Joins two neighbouring AA cells in series at the end of a battery bay. Heights are below the bay's roof.

- Cell axes are 15 mm apart and 7.4 mm down. The bay is 14.8 mm deep.
- Between end wall and cell there are 3.75 mm with the longest cell and 4.4 mm with the shortest. Either pole may face the contact.
- A slot 1.0 mm thick along the wall receives it. The comb in front of the slot is open for 7 mm at each cell.
- On each cell's axis a rib 2.4 mm wide stands on the end wall, from the roof down to 4.6 mm. There it is 3.4 mm proud, and below that it slopes back to the wall at 45°. It stops a spring that is pushed too far.
- To the sides there are 6.9 mm from one axis to a divider, and 7.6 mm from the other axis to the bay's wall.
- The roof is 1.6 mm thick, with an opening of 3.4 by 1.0 mm midway between the cells.
- It carries 0.6 A, and 1.6 A at stall.
- It must stay put when cells are pulled out.
- 200,000 a year.

Cells differ in length, so each needs its own spring. Two tongues are cut from one plate, 28.8 by 14.4 mm, which also carries the current between them. The strip is 0.25 mm thick, so it drops easily into the slot.

Each tongue is 4.4 mm wide. Under a cell it leans out at 24° and stands 3.7 mm off the plate's back. Free, it leans 7.5° further, so the cell presses it back by about 1 mm. Its bent length is between 8.2 and 9.2 mm, so 3EI/L³ gives 4 to 6 N for each millimetre of travel. Slits of 0.7 mm on both sides free it from the plate, and the whole width passes the 7 mm gap in the comb. Above each tongue the plate is open to its top edge, 5.8 mm wide, so it slides up past the rib. The rib stands 0.2 mm behind the tip of the tongue as drawn.

A 3 mm tag rises between the cells, passes through the roof and is folded over it. That holds the contact without screw or glue.

Stainless spring steel keeps its force and resists rust. At this volume it is stamped and bent from strip.

The part in build123d (millimetres):

```python
"""Bridge contact, drawn as fitted: its tongues pressed by the cells, and its tag folded.

x runs from one cell's axis to the other's, y up from the plate's lower edge, with the bay's roof at 14.4, and z from the end wall toward the cells.
"""

import math
from build123d import *

def step_from(point, length, angle):
    return point[0] + length * math.cos(math.radians(angle)), point[1] + length * math.sin(math.radians(angle))


BOX_WALL = 1.6
CELL_PITCH = 15
CONTACT_T, CONTACT_W, CONTACT_H, TONGUE_W, TONGUE_ROOT, TONGUE_LENGTH, TONGUE_ANGLE = 0.25, 13.8, 14.4, 4.4, 1.3, 8.2, 24.2
TONGUE_STRAIGHT = 0.4
TONGUE_RADIUS = 1.2
TONGUE_SLIT = 0.7
TAG_W, TAG_RADIUS, TAG_FOLD = 3, 1, 2.5  # a tag passes through the roof and is folded over it
TONGUE_CENTRE = (TONGUE_ROOT + TONGUE_STRAIGHT, CONTACT_T + TONGUE_RADIUS)
TAG_BEND_AT = CONTACT_H + BOX_WALL + 0.05 - TAG_RADIUS
TAG_TOP = TAG_BEND_AT + math.pi / 2 * (TAG_RADIUS + CONTACT_T / 2) + TAG_FOLD  # before it is folded
BRIDGE = ((0, CELL_PITCH), CELL_PITCH / 2)


def contact_outline(tongues, tag, top, tip=None):
    """The outline of a contact, with y up the bay's wall and its tag as high as top; with its tongues, lying flat as far as tip, it is the blank."""
    half, gap = CONTACT_W / 2, TONGUE_W / 2 + TONGUE_SLIT
    left, right = tongues[0] - half, tongues[-1] + half
    notches = [(tag, [(tag + way * TAG_W / 2, y) for way, y in ((1, CONTACT_H), (1, top), (-1, top), (-1, CONTACT_H))])]
    for x in tongues:
        tongue = [(x + way * TONGUE_W / 2, y) for way, y in ((1, TONGUE_ROOT), (1, tip), (-1, tip), (-1, TONGUE_ROOT))] if tip else []
        notches.append((x, [(x + gap, CONTACT_H), (x + gap, TONGUE_ROOT), *tongue, (x - gap, TONGUE_ROOT), (x - gap, CONTACT_H)]))
    edge = [corner for _, corners in sorted(notches, reverse=True) for corner in corners]
    return [(left, 0), (right, 0), (right, CONTACT_H), *(edge[:-1] if math.isclose(edge[-1][0], left) else [*edge, (left, CONTACT_H)])]


def bent_strip(x, width, root, centre, radius, angle, length):
    """A strip that runs up from root, and is bent out of the plate about centre."""
    under, over = (step_from(centre, r, angle - 90) for r in (radius + CONTACT_T, radius))
    with BuildSketch(Plane.YZ.offset(x - width / 2), mode=Mode.PRIVATE) as section:
        with BuildLine():
            Polyline((centre[0], CONTACT_T), (root, CONTACT_T), (root, 0), (centre[0], 0))
            for r in (radius + CONTACT_T, radius):
                CenterArc(centre, r, -90, angle)
            Polyline(under, step_from(under, length, angle), step_from(over, length, angle), over)
        make_face()
    extrude(section.sketch, width, dir=(1, 0, 0))


def contact(tongues, tag, folded):
    with BuildPart() as strip:
        with BuildSketch():
            Polygon(*contact_outline(tongues, tag, TAG_BEND_AT - 0.2 if folded else TAG_TOP), align=None)
        extrude(amount=CONTACT_T)
        for x in tongues:
            bent_strip(x, TONGUE_W, TONGUE_ROOT, TONGUE_CENTRE, TONGUE_RADIUS, TONGUE_ANGLE, TONGUE_LENGTH)
        if folded:
            bent_strip(tag, TAG_W, CONTACT_H, (TAG_BEND_AT, CONTACT_T + TAG_RADIUS), TAG_RADIUS, 90, TAG_FOLD)
    return strip.part


folded = True

result = contact(*BRIDGE, folded)
```
